A robot's wire harness, a greased bundle 10 mm thick, bends into the lower arm through a round mouth in an aluminium casting. The arm swings through 235° and the bundle rubs there. We need something that keeps it off the casting's edge.

Measure depth from the casting's outer seat. The mouth starts with a recess 114 across and 2 deep, then a bore of 111 that ends in a bare edge at 13 deep. Beyond that the arm is hollow. A bolted ring with a 110 opening covers the outer seat. A motor 80 mm square sits in the middle of the mouth, and the bundle must pass between its flat and your part. No screws can be reached there once the arm is built. Make it for 1,000 arms a year.

The part needs a slippery surface, a thin wall and no fasteners. Acetal turned from tube gives all three.

The sleeve is 110.7 outside, a slip fit in the 111 bore, and 107 inside, so the wall is 1.85. From the motor's flat to the sleeve is 53.5 − 40 = 13.5 mm, which passes the 10 mm bundle.

A collar of 113.7 drops into the recess. It is 1.9 thick in a depth of 2, so the bolted ring shuts it in with 0.1 to spare and does not squeeze it.

The sleeve runs to 17 deep, 4 past the casting's edge, so the bundle bends over plastic at that edge. Both ends open out to 109, which takes away the corner that wires would otherwise saw against.

The part in FreeCAD (millimetres):

```python
"""Mouth liner.

z runs outward along the mouth's axis. The casting's outer seat lies at z = 61, so depth is 61 - z.
"""

import FreeCAD as App
import Part
from FreeCAD import Vector


def turned(profile):
    """A round piece from (diameter, z) points."""
    points = [Vector(d / 2, 0, z) for d, z in profile]
    face = Part.Face(Part.makePolygon(points + points[:1]))
    return face.revolve(Vector(0, 0, 0), Vector(0, 0, 1), 360)


TRUNNION_SEAT = 61
TRUNNION_MOUTH = 111
LINER_COLLAR, LINER_SEAT = 114, TRUNNION_SEAT - 2
LINER_PROFILE = (  # along z; keeps the harness off the casting's mouth, and is shut in by the trunnion, the bolted ring
    [(TRUNNION_MOUTH - 1, 44), (TRUNNION_MOUTH - 0.3, 44.5), (TRUNNION_MOUTH - 0.3, LINER_SEAT), (LINER_COLLAR - 0.3, LINER_SEAT), (LINER_COLLAR - 0.3, TRUNNION_SEAT - 0.1)],
    [(TRUNNION_MOUTH - 2, 44), (107.6, 44.6), (107, 46), (107, LINER_SEAT), (109, TRUNNION_SEAT - 0.1)],
)

outside, inside = LINER_PROFILE

result = turned(outside + inside[::-1])
Part.show(result)
```
